A satellite antenna stands on a stalk that passes through a patrol robot's plastic roof and needs a second hold on the deck below. All heights are from the deck's top. The stalk's leg is 17.9 mm thick and ends at 17, the roof holds the stalk at 167, and a hand may pull with 100 N in any direction at 399.

The leg comes down from above together with the body, out of sight and up to 5 mm off centre, and must find its hold by itself. It must not stand on the bottom, since the roof sets its height. The deck is a 3 mm aluminium sheet with one 6.6 mm hole on the stalk's axis. The place is dry above the deck, but the wheels throw water at its underside, and none may come up through the hole; 200 pieces a year.

A pull of 100 N at the top becomes 100 × 232/139 = 167 N at the cup's upper guiding edge, 28 mm above the deck. That tries to tip the cup with 4.7 N m. A foot 32 mm in diameter turns it into about 290 N on one M6 screw from below, which is little.

The cup is plain round aluminium, turned and tapped in one chucking. Its bore of 18.5 mm gives the leg 0.3 mm all round. Above it, a cone opens to 28.5 mm and catches a leg that arrives 5 mm off centre.

The floor is 15 mm thick. It holds the M6 thread and still lies 2 mm below the end of the leg, so the stalk hangs from the roof and is only steadied here. The thread runs right through the floor, so the screw is bedded in sealant, under its head and along its thread, to keep the wheels' water out.

CAD program (build123d, mm):

```python
"""Stalk cup."""

from build123d import *

STALK_LEG_D = 18
CUP_FLOOR = 15


def section(points):
    """Half the section of a turned piece."""
    with BuildSketch(Plane.XZ) as sketch:
        Polygon(*[(d / 2, z) for d, z in points], align=None)
    return sketch.sketch


CUP_D, CUP_H, CUP_BORE = 32, 33, STALK_LEG_D + 0.5
CUP_IN = [(CUP_D - 3.5, CUP_H), (CUP_BORE, CUP_H - 5), (CUP_BORE, CUP_FLOOR)]

with BuildPart() as part:
    revolve(section([(6, 0), (CUP_D, 0), (CUP_D, CUP_H), *CUP_IN, (6, CUP_FLOOR)]), axis=Axis.Z)

result = part.part
```
